Beside the tray of a serving robot is a hand symbol that guests tap to send it away. This part holds the symbol and the touch switch behind it. 300 a year.

Measure from the midpoint between the two fixing holes, on the outer face of an upright steel bracket.

- Bracket: 1.5 mm thick, reaching 30 mm to each side, 20 mm up and 16 mm down. Its 3.4 mm holes are 21 mm left and right, for M3 screws from behind.
- Switch: a potted block, 30 x 20 x 7 mm, glued flat behind the front wall. It senses through thin plastic but not through an air gap.
- Symbol: stainless sheet, 61 x 37 mm, glued on the front.
- The switch's 2.5 mm lead leaves downward.
- The tray's rim passes 25.5 mm above the datum when the tray is lifted out.
- Expect hard taps, sauce and wet cloths.

At 300 a year a mould for such a small box isn't worth its price, so I print it in ABS. It prints face down: the front comes out flat for the symbol, and the open back needs no support.

The box is 76 x 48 x 13 mm with 8 mm corners and 2 mm walls. That frames the symbol and leaves 1.5 mm under the tray's rim. A 1 mm chamfer breaks the front edge. The front wall is also 2 mm, thin enough for the switch glued behind it.

Two 8 mm bosses run the full depth, 42 mm apart, with 4 mm holes for melted-in M3 inserts. They stiffen the face against taps and leave 2 mm at each side of the switch.

The box reaches 8 mm below the bracket, and the lead comes out through that gap.

CAD program (build123d, mm):

```python
"""Touch housing. Open toward the bracket, whose outer face is z = 0."""

from build123d import *

LOW = (Align.CENTER, Align.CENTER, Align.MIN)
TOUCH = (76, 48, 13)
TOUCH_WALL = 2
TOUCH_SCREWS = 42
SMALL_INSERT = (4, 4)

with BuildPart() as housing:
    with BuildSketch():
        RectangleRounded(*TOUCH[:2], 8)
    extrude(amount=TOUCH[2])
    chamfer(housing.edges().group_by(Axis.Z)[-1], 1)
    with BuildSketch():
        RectangleRounded(TOUCH[0] - 2 * TOUCH_WALL, TOUCH[1] - 2 * TOUCH_WALL, 8 - TOUCH_WALL)
        with GridLocations(TOUCH_SCREWS, 0, 2, 1):
            Circle(4, mode=Mode.SUBTRACT)  # bosses
    extrude(amount=TOUCH[2] - TOUCH_WALL, mode=Mode.SUBTRACT)
    with GridLocations(TOUCH_SCREWS, 0, 2, 1):
        Cylinder(SMALL_INSERT[0] / 2, 2 * SMALL_INSERT[1], align=LOW, mode=Mode.SUBTRACT)

result = housing.part
```
